Beside the latch of a pluggable transceiver the outer sleeve is cut away, so the module needs another ground contact there, and a screen behind its optical ports; 500,000 a year. Sizes in mm: x back from the cage mouth, y from the middle, d inward from the underside.

- Seat: rear face of the metal port wall, x 4.8, in a tray 11.6 wide with its floor at d 7.6.
- Two optical barrels, 2.9 diameter, pass through at y ±3.125, d 4.45. Their 4.3 flanges clamp the part, and allow it 0.15 of thickness.
- Cage: its floor lies on the underside (d 0) and must be touched on both sides of the latch, close behind the mouth. Contacts have to press flush.
- Sleeve: stay outside y 4.7 behind x 2.1, and outside y 3.7 ahead of x 1.3, sloping between. Behind x 3.45 it also runs over the contacts, with its inner face at d 0.2.
- The wall is relieved to d 0.75 under the contacts, and its rear edge there is chamfered 0.3.

Clamping by the flanges means that the part needs no fastening of its own: a flat plate 0.15 thick, 11.4 wide, with two 3.0 holes for the barrels. Spring-hard 301 stainless lets the same strip make the contacts, and a progressive die stamps it.

At each side a 0.9 wide arm rises past the plate's edge, folds forward over the port wall and climbs to a crest about 1.0 behind the mouth. The crest stands about 0.37 proud. The cage's edge comes from behind and rides up the arm's long slope instead of catching, and the tip falls back level with the underside so that its cut edge doesn't scrape the cage.

Ahead of the sleeve there is more room, so the arm widens there to 1.85 for a broader contact. Over about 4 mm of free length the arm gives roughly 2.3 N/mm, so flush it presses with 0.8 N. That is light, and adds little to the insertion force. Bends have an inside radius of 0.6, four thicknesses, as hard strip needs.

The part in CadQuery (millimetres):

```python
"""Ground spring, with the module on its back: the underside faces up at z = BELLY, so d = BELLY - z."""

import math

import cadquery as cq

HEIGHT = 8.6
ROOF = 2.0
BELLY = ROOF + HEIGHT
SLEEVE_X = 5.9
PORT_PITCH = 6.25
AXIS_Z = BELLY - 4.45
PORT_Y = (-PORT_PITCH / 2, PORT_PITCH / 2)  # transmit, receive
CHEEK_HIGH = BELLY + 1.85
WALL_X = 4.8
FLOOR = ROOF + 1
SHIELD_T, SHIELD_R, SHIELD_Y = 0.15, 0.6, 5.7
SHIELD_Z, SHIELD_HOLE = (FLOOR + 0.1, BELLY - 1.45), 3.0
RELIEF_Z = BELLY - 0.75
FINGER_LINE = [(WALL_X + SHIELD_T / 2, SHIELD_Z[1]), (WALL_X + SHIELD_T / 2, RELIEF_Z + SHIELD_T / 2), (0.85, BELLY + 0.35), (0.2, BELLY - 0.05)]
FINGER_EDGE = [(2.1, 4.8), (1.3, 3.85)]


def beside(points, distance):
    """The line moved to its left by a distance, with sharp corners."""
    normals = []
    for (u0, v0), (u1, v1) in zip(points, points[1:]):
        length = math.hypot(u1 - u0, v1 - v0)
        normals.append(((v0 - v1) / length, (u1 - u0) / length))
    moved = []
    for (u, v), (a, b), (c, d) in zip(points, normals[:1] + normals, normals + normals[-1:]):
        scale = distance / (1 + a * c + b * d)
        moved.append((u + scale * (a + c), v + scale * (b + d)))
    return moved


# bent strip; the inside of the bends is rounded first, as the sheet is thin
inside = beside(FINGER_LINE, SHIELD_T / 2)
outside = beside(FINGER_LINE, -SHIELD_T / 2)
finger = (
    cq.Workplane("XZ", origin=(0, SHIELD_Y, 0))
    .polyline(inside + outside[::-1])
    .close()
    .extrude(SHIELD_Y)
)
for line, radius in ((inside, SHIELD_R), (outside, SHIELD_R + SHIELD_T)):
    for x, z in line[1:-1]:
        corner = cq.selectors.NearestToPointSelector((x, SHIELD_Y / 2, z))
        finger = finger.edges(corner).fillet(radius)

# trim the strip to the finger's edge
finger = finger.cut(
    cq.Workplane("XY")
    .polyline([(0, 0), (SLEEVE_X, 0), (SLEEVE_X, FINGER_EDGE[0][1]), *FINGER_EDGE, (0, FINGER_EDGE[1][1])])
    .close()
    .extrude(CHEEK_HIGH)
)

# shield plate with its two port holes
shield = (
    cq.Workplane("YZ", origin=(WALL_X, 0, 0))
    .moveTo(0, sum(SHIELD_Z) / 2)
    .rect(2 * SHIELD_Y, SHIELD_Z[1] - SHIELD_Z[0])
    .pushPoints([(y, AXIS_Z) for y in PORT_Y])
    .circle(SHIELD_HOLE / 2)
    .extrude(SHIELD_T)
)

result = shield.union(finger).union(finger.mirror("XZ"))
```
